Seven 19 mm back slats of an outdoor chair stand on this rail, which comes in from the rear between side members 540 mm apart, 400 a year. From the middle of the axis of its two M6 end bolts, with "up" along the slats, which lean back 25 degrees, the slats' feet end 12 mm up, and their front faces touch a 1,000 mm radius centred 974 mm ahead, each slat turned 4.3 degrees from the next. Each side member carries two 10 mm pegs standing out 11 mm, 14 mm below the axis, 17 mm behind it and 14 mm ahead; the bolts reach 37 mm in and need 10 × 14 cross dowels 30 mm from the ends, and a leaning sitter presses the slats down with 850 N and their feet forward with 260 N.

The slats need a socket that holds their feet both ways, so the rail has a groove 15 deep and 19.2 wide, with a flat for each slat. Its curved outline leaves walls of about 10 mm at the middle. A groove outdoors fills with water. Six 6.5 mm drains, one under each gap between slats, therefore run down beside the rear wall, where the leaning floor is lowest.

Under each end, a rebate 10 high and 18 long is open to the front. It slides over the pegs until its rear wall stops on the rear one. Four pegs share 850 N, about 213 N each, so the bolts only clamp. Corners of 4 mm radius lead the rail in.

It is 46 high, in teak, routed on both faces and drilled in a jig. The cross dowel holes come from below and stop 5 mm under the groove floor.

The part in FreeCAD (millimetres):

```python
"""Lower rail."""

from math import cos, radians, sin

import FreeCAD as App
import Part
from FreeCAD import Vector

EASE = 2
CORNER_R = 4
POCKET_R = 7  # in the corner of a routed recess
FIT = 0.2  # play of a joint; the glued ones are degreased and take epoxy
SEAT_HALF = 270
BACK_FACE, HOLLOW_R = -26, 1000
BACK_T = 19
PAIRS = 3
BACK_TURN = 4.3
LOWER_RAIL_H, LOWER_RAIL_TOP, LOWER_RAIL_END, GROOVE_DEPTH, GROOVE_WALL = 46, 27, -32, 15, 10
LOWER_PEG_DEPTHS = (-17, 14)
REBATE_L = 18  # under each end of the lower rail, which slides on to the pegs up to a stop
BOLT_HOLE = 6.5
DRAIN_D = BOLT_HOLE
RAIL_BOLT_BORE = 41
BARREL_L = 14
BARREL_IN = 30
BARREL_HOLE = 10.1
PEG_D = 10  # a stouter dowel, glued at one end only

LOWER_RAIL_BOTTOM = LOWER_RAIL_TOP - LOWER_RAIL_H


def lower_rail_blank():
    """As long as the side members are apart; its round corners lead it in between them."""
    front = BACK_FACE + HOLLOW_R - ((HOLLOW_R - GROOVE_WALL) ** 2 - SEAT_HALF**2) ** 0.5
    z = LOWER_RAIL_BOTTOM
    rear_right = Vector(SEAT_HALF, LOWER_RAIL_END, z)
    rear_middle = Vector(0, BACK_FACE - BACK_T - GROOVE_WALL, z)
    rear_left = Vector(-SEAT_HALF, LOWER_RAIL_END, z)
    front_left = Vector(-SEAT_HALF, front, z)
    front_middle = Vector(0, BACK_FACE + GROOVE_WALL, z)
    front_right = Vector(SEAT_HALF, front, z)
    outline = Part.Wire([
        Part.Arc(rear_right, rear_middle, rear_left).toShape(),
        Part.LineSegment(rear_left, front_left).toShape(),
        Part.Arc(front_left, front_middle, front_right).toShape(),
        Part.LineSegment(front_right, rear_right).toShape(),
    ])
    blank = Part.Face(outline).extrude(Vector(0, 0, LOWER_RAIL_H))
    blank = blank.makeFillet(CORNER_R, [e for e in blank.Edges if e.BoundBox.ZLength > 1])
    return blank.makeFillet(EASE, [e for e in blank.Edges if e.BoundBox.ZLength < 1])


def rebate():
    """Open to the front and to the end; its rear wall stops against the rear peg."""
    stop = LOWER_PEG_DEPTHS[0] - PEG_D / 2
    corner = Vector(SEAT_HALF - REBATE_L, stop, LOWER_RAIL_BOTTOM)
    box = Part.makeBox(2 * REBATE_L, -3 * stop, PEG_D, corner)
    middle = corner + Vector(0, 0, PEG_D / 2)
    inner_edge = [e for e in box.Edges if (e.CenterOfMass - middle).Length < 0.001]
    return box.makeFillet(POCKET_R, inner_edge)


def groove_wall(radius):
    """The corners of one wall of the lower rail's groove, a flat to each slat, running out past both ends."""
    corner_r = radius / cos(radians(BACK_TURN / 2))
    angles = [radians((k - 0.5) * BACK_TURN) for k in range(-PAIRS, PAIRS + 2)]
    wall = [
        Vector(corner_r * sin(a), BACK_FACE + HOLLOW_R - corner_r * cos(a), LOWER_RAIL_TOP)
        for a in angles
    ]

    def run_out(end, inner):
        return end * 1.25 - inner * 0.25

    return [run_out(wall[0], wall[1]), *wall[1:-1], run_out(wall[-1], wall[-2])]


def groove_outline():
    return groove_wall(HOLLOW_R + BACK_T + FIT / 2) + groove_wall(HOLLOW_R - FIT / 2)[::-1]


def drains():
    """Rain leaves the groove under each gap between the slats, by the rear wall, where it is lowest."""
    return groove_wall(HOLLOW_R + BACK_T - DRAIN_D / 2 - FIT)[1:-1]


def mirrored(shape):
    return shape.mirror(Vector(0, 0, 0), Vector(1, 0, 0))


corners = groove_outline()
groove = Part.Face(Part.makePolygon(corners + corners[:1])).extrude(Vector(0, 0, -GROOVE_DEPTH))
drain_holes = [
    Part.makeCylinder(DRAIN_D / 2, LOWER_RAIL_H, p, Vector(0, 0, -1)) for p in drains()
]
bolt_hole = Part.makeCylinder(
    BOLT_HOLE / 2, RAIL_BOLT_BORE, Vector(SEAT_HALF, 0, 0), Vector(-1, 0, 0)
)

# The barrel holes are bored from below, to half a barrel above the bolt's axis
barrel_holes = [
    Part.makeCylinder(
        BARREL_HOLE / 2, BARREL_L / 2 - LOWER_RAIL_BOTTOM, Vector(x, 0, LOWER_RAIL_BOTTOM)
    )
    for x in (SEAT_HALF - BARREL_IN, BARREL_IN - SEAT_HALF)
]

result = lower_rail_blank()
for tool in [
    groove,
    rebate(),
    mirrored(rebate()),
    *drain_holes,
    bolt_hole,
    mirrored(bolt_hole),
    *barrel_holes,
]:
    result = result.cut(tool)

Part.show(result)
```
